One row of a self-aligning bearing has 18 barrel rollers that need spacing, guiding and holding in. Two identical cages go into each bearing, 120,000 a year. Heights are from the bearing's middle plane.

- Rollers: 12 mm across, 8.8 mm long, profile radius 45 mm. Their centres lie 40.2 mm from the axis at height 5.65 mm. They lean 8 degrees, with the outer end nearer the axis, and reach up to 10.8 mm.
- Inner ring: a ground land 67.64 mm across, from 9.1 to 11.9 mm, can centre the cage. The ring blocks the rollers inwards.
- Room: from the middle plane, where the other cage begins, to the ring face at 12.5 mm.
- Assembly: the cage passes edgewise through a 90.1 mm mouth with two opposite rollers missing. These enter later from outside and must then stay in.
- Grease must pass through.
- Our press drives a shaped side punch on one axis only.

Only 1.7 mm lies between the roller ends and the ring face, so the cage is a pressing in 1 mm DC01 sheet, with its face at 12.05 mm. The sheet stays soft, because two windows must be closed after their rollers are in.

The bars arch outside the rollers' centres to a flanged rim 89.6 mm across, which passes the mouth. Each window is 12.1 x 8.95 mm, so a roller drops through freely until four pads are coined. The pads follow the barrel at 0.1 mm and narrow the throat to 11.2 mm. The shaped side punch works on one axis. Each window faces 8 degrees upwards, square to its leaning roller, so two opposite windows are 16 degrees out of line and cannot share a stroke. The cage is therefore held tilted by 8 degrees and turned by 20 degrees between strokes, to bring one window at a time to the punch. One pair gets its pads last, once its rollers are in.

The inner edge turns down into a lip with a 1 mm straight guide, which runs on the land with 0.15 mm of play a side. Eighteen slots, 3.2 mm wide, lie over the gaps between rollers and let grease through. The bridges between them are 2.6 mm wide. The finish is phosphate.

The part in CadQuery (millimetres):

```python
"""Cage."""

import cadquery as cq
from math import cos, radians, sin, sqrt

OUTSIDE = 100
WIDTH = 25
SPHERE_R = 46.6  # outer raceway
RACE_END_Z = 9.1  # where an inner raceway runs out into the land that centres the cage
ROLLERS = 18  # in each row
ROLLER_D = 12
BARREL_R = 45  # a little under the raceways' radius
RELIEF_Z = 3  # from here on the barrel falls away faster, which keeps the load off its ends
RELIEF_R = 20
CONTACT_ANGLE = 8
CLEARANCE = 0.08  # radial, ISO 5753-1 class C3, set by choosing the rollers' size group
SHEET = 1
BEND_R = 0.5  # inside; the face's outer edge is a drawn bend too
FACE_Z = 12.05  # leaves the cage room to float while the rings are in line
FACE_D = 80.4  # to the sharp corner between face and bars
LIP_GUIDE = 1  # straight length of the lip's bore
LIP_PLAY = 0.3  # on the land's diameter
KNEE_D = 86.6  # the bars arch outside the pitch circle
KNEE_Z = 7.5
KNEE_R = 5
ROOT_D = 87.6  # where the bars meet the rim
RIM_D = 89.6  # passes the outer ring's opening
RIM_Z = 0.3
SLOT_CIRCLE = 74.2
SLOT_WIDTH = 3.2
SLOT_ARC = 11  # degrees between the centres of its ends
WINDOW_WIDTH = 12.1  # a roller passes freely until the pads are formed
WINDOW_LENGTH = 8.95  # its ends lie parallel to the roller's
WINDOW_CORNER = 0.6
THROAT = 11.2  # between the pads
PAD_LENGTH = 1.8
PAD_PITCH = 4.4  # along the roller
PAD_GAP = 0.1  # to the roller
DENT_R = 0.6  # in the bar, where a pad's metal comes from
DENT_OUT = 2.75  # from the roller's axis
HALF = WIDTH / 2
PITCH = 360 / ROLLERS
ROLLER_R = SPHERE_R - CLEARANCE / 4 - ROLLER_D / 2
INNER_R = SPHERE_R - CLEARANCE / 2 - ROLLER_D


def on_contact_line(distance):
    """(r, z) at that distance from the centre of the sphere."""
    return distance * cos(radians(CONTACT_ANGLE)), distance * sin(radians(CONTACT_ANGLE))


def inner_race(z):
    """(r, z) on the upper inner raceway, a hollow arc of the sphere's radius."""
    r0, z0 = on_contact_line(INNER_R + SPHERE_R)
    return r0 - sqrt(SPHERE_R**2 - (z - z0) ** 2), z


LAND = 2 * inner_race(RACE_END_Z)[0]
LIP_BORE = LAND + LIP_PLAY
LIP_Z = FACE_Z - SHEET - BEND_R - LIP_GUIDE  # its lower edge, just clear of the rollers' ends


def barrel(z, extra=0):
    """(r, z) on a roller's flank, or so much outside it."""
    radius = BARREL_R if abs(z) <= RELIEF_Z else RELIEF_R
    z0 = RELIEF_Z * (1 - radius / BARREL_R)
    r0 = sqrt((BARREL_R - radius) ** 2 - z0**2) + ROLLER_D / 2 - BARREL_R
    return r0 + sqrt(radius**2 - (abs(z) - z0) ** 2) + extra, z


def seat(k):
    """Place of a row's k-th roller: x along the line of contact, z along the roller."""
    return (
        cq.Location((0, 0, 0), (0, 0, 1), k * PITCH)
        * cq.Location((0, 0, 0), (0, 1, 0), -CONTACT_ANGLE)
        * cq.Location((ROLLER_R, 0, 0))
    )


def cage_section(rim=RIM_D):
    """Lip, face, bars and rim, all of one thickness."""
    lip, edge = (LIP_BORE / 2, FACE_Z), (FACE_D / 2, FACE_Z)
    knee, root = (KNEE_D / 2, KNEE_Z), (ROOT_D / 2, RIM_Z + SHEET)
    start = (lip[0], -HALF)
    section = cq.Sketch().polygon(
        [start, (OUTSIDE, -HALF), (OUTSIDE, root[1]), root, knee, edge, lip, start]
    )
    for point, radius in ((lip, BEND_R + SHEET), (edge, BEND_R + SHEET), (knee, KNEE_R), (root, BEND_R)):
        corner = cq.selectors.NearestToPointSelector((point[0], point[1], 0))
        section = section.vertices(corner).fillet(radius).reset()
    return (
        section.wires()
        .offset(-SHEET, mode="s")
        .reset()
        .push([(rim / 4, HALF / 2)])
        .rect(rim / 2, HALF, mode="i")
        .reset()
        .push([(SLOT_CIRCLE / 4, LIP_Z / 2)])
        .rect(SLOT_CIRCLE / 2, LIP_Z, mode="s")
        .reset()
    )


def on_circle(radius, angle):
    """(x, y) at that angle in degrees."""
    return radius * cos(radians(angle)), radius * sin(radians(angle))


def slot():
    """The slot over the gap between the first two rollers."""
    inner, outer = (SLOT_CIRCLE - SLOT_WIDTH) / 2, (SLOT_CIRCLE + SLOT_WIDTH) / 2
    first, middle, last = (PITCH - SLOT_ARC) / 2, PITCH / 2, (PITCH + SLOT_ARC) / 2
    return (
        cq.Workplane("XY", origin=(0, 0, FACE_Z))
        .moveTo(*on_circle(outer, first))
        .threePointArc(on_circle(outer, middle), on_circle(outer, last))
        .tangentArcPoint(on_circle(inner, last), relative=False)
        .threePointArc(on_circle(inner, middle), on_circle(inner, first))
        .tangentArcPoint(on_circle(outer, first), relative=False)
        .close()
        .extrude(-SHEET)
    )


def cage_cup():
    """The cage before its windows are punched."""
    cup = cq.Workplane("XZ").placeSketch(cage_section()).revolve(360, (0, 0, 0), (0, 1, 0))
    first = slot()
    slots = [first.rotate((0, 0, 0), (0, 0, 1), k * PITCH).val() for k in range(ROLLERS)]
    return cup.cut(cq.Workplane("XY").newObject(slots))


def pocket():
    """What a window takes out of the cage, about its roller: the opening, the pads' faces and their dents."""
    window = (
        cq.Sketch()
        .rect(WINDOW_WIDTH, WINDOW_LENGTH)
        .vertices()
        .fillet(WINDOW_CORNER)
        .reset()
        .rarray(THROAT + SHEET, PAD_PITCH, 2, 2)
        .rect(SHEET, PAD_LENGTH, mode="s")
        .reset()
    )
    room = cq.Workplane("YZ", origin=(-SHEET, 0, 0)).placeSketch(window).extrude(ROLLER_D / 2)
    low, middle, high = (barrel((PAD_PITCH + k * PAD_LENGTH) / 2, PAD_GAP) for k in (-1, 0, 1))
    faces = (
        cq.Workplane("XZ")
        .moveTo(*low)
        .threePointArc(middle, high)
        .lineTo(0, high[1])
        .lineTo(0, low[1])
        .close()
        .revolve(360, (0, 0, 0), (0, 1, 0))
    )
    dents = (
        cq.Workplane("XY", origin=(DENT_OUT, 0, low[1]))
        .rarray(1, WINDOW_WIDTH + 2 * DENT_R, 1, 2)
        .circle(DENT_R)
        .extrude(PAD_LENGTH)
    )
    upper = faces.union(dents)
    return room.union(upper).union(upper.mirror("XY"))


room = pocket().val()
cage = cage_cup().cut(cq.Workplane("XY").newObject([room.moved(seat(k)) for k in range(ROLLERS)]))

result = cage
```
